Under the crown of a bookcase's cornice runs a carved rope band, and this is its front length. It sits in an inner corner: above it is the crown's underside, which overhangs by 23 mm, and behind it an upright cherry face 42 mm high and 1,070 long. At both ends it meets a like band that turns the corner at 90 degrees. Nothing loads it but a duster; it is seen from below, from across the room, and has to be carved cheaply enough for 40 a year in a small shop.

Hand carving would cost too much, so the rope's form is one that a router can cut: a row of slanted half-ovals on a flat strip. I use cherry, with its grain along the band like the face behind it, so the long glue joint isn't strained by the seasons.

The strip is 16 mm wide and 3 thick, and lies flat against the crown, leaving 7 mm of the overhang in view. The strands hang 11 mm below it, large enough to read from the floor. They repeat every 27 mm and lean 25 degrees. Each is longer than the pitch, so neighbours run into one another; along the back the hollows are only about 3 mm deep, and a ball cutter reaches them. One strand is centred on the length, which puts both corners at the same distance from the middle of a strand. The ends are mitred at 45 degrees.

The model, in CadQuery:

```python
"""Front upper rope."""

import cadquery as cq

CASE_W = 1020
STEP = (25, 42)
LISTEL, LOBE_R = 3, 11  # the flat under a carving, and the height of its beads or strands
UPPER_ROPE = dict(pitch=27, reach=28, slant=25, width=16)


def carving(length, pitch, reach, slant, width):
    """A row of oval lobes on a flat strip: straight ones are beads, slanted ones a rope."""
    lobe = (
        cq.Workplane("XZ")
        .moveTo(-reach, 0)
        .ellipseArc(reach, LOBE_R, 180, 360)
        .close()
        .revolve(360, (0, 0, 0), (1, 0, 0))
    )
    quarter = (
        lobe.rotate((0, 0, 0), (0, 0, 1), -slant)
        .intersect(cq.Workplane("XY").box(2 * pitch, width, 2 * LOBE_R, centered=(True, False, False)))
        .translate((0, 0, LISTEL))
        .val()
    )
    strip = (
        cq.Workplane("XY")
        .box(length + 2 * width, width, LISTEL, centered=(True, False, False))
        .translate((length / 2, 0, 0))
        .val()
    )
    reps = int((length / 2 + width) / pitch) + 1
    lobes = [quarter.moved(cq.Location((length / 2 + i * pitch, 0, 0))) for i in range(-reps, reps + 1)]
    mitres = (
        cq.Workplane("XY")
        .polyline([(0, 0), (length, 0), (length + width, width), (-width, width)])
        .close()
        .extrude(LISTEL + 2 * LOBE_R)
    )
    return cq.Workplane(obj=strip.fuse(*lobes).clean()).intersect(mitres)


result = carving(CASE_W + 2 * STEP[0], **UPPER_ROPE).mirror("XY")
```
